Pulling a fan's switch chain bends the top of the thin housing that holds the switches. This part strengthens that top from inside.

- Housing top: 1.2 mm steel, flat inside to a radius of 37 mm.
- It is clamped on an M12 × 1 shaft by a nut 10.8 mm high and a 1 mm washer of 20.5 mm diameter. The shaft ends 17 mm below the housing's upper face.
- An M4 earth stud passes through both, at (14, −18) from the axis. Its lug needs a bare spot of 12 mm diameter on this part.
- Load: 100 N downwards, 87 mm from the axis, on either side.
- Yearly number: 100,000.

The pull makes a moment of 100 × 87 = 8,700 Nmm at the shaft. The 1.2 mm top alone, about 73 mm of metal across its centre line, would see 8,700 / (73 × 1.2² / 6) = 497 MPa, too much for drawing steel.

A flat disc of DC01, 60 mm across and 3 mm thick, takes over: 8,700 / (47.7 × 3² / 6) = 122 MPa without the sheet's help. DC01 may yield from 140 MPa, so a 2.5 mm disc would be 25% over: 8,700 / (47.7 × 2.5² / 6) = 175 MPa. Disc and housing top together still need a pull test. The nut stack limits thickness to 4 mm, so 3 mm fits with thread to spare.

The earth stud sits 22.8 mm out, and its bare spot reaches 28.8 mm. The 30 mm radius just contains it.

The disc is pierced and blanked in one stroke, with a 12.3 mm shaft hole and a 4.5 mm stud hole, then spot welded into the housing and painted with it, the earth lug's 12 mm spot masked.

CAD program (OpenSCAD, mm):

```openscad
// Cup hub. Spreads a pull on the chains over the cup's thin top.

$fn = 96;

M4_CLEAR = 4.5;
CUP_HOLE = 12.3;
HUB_D = 60;
HUB_T = 3;  // at 2.5 a 100 N pull could bend it for good
CUP_EARTH_AT = [14, -18];

module hub() {
    linear_extrude(HUB_T)
        difference() {
            circle(d = HUB_D);
            circle(d = CUP_HOLE);
            translate(CUP_EARTH_AT)
                circle(d = M4_CLEAR);
        }
}

hub();
```
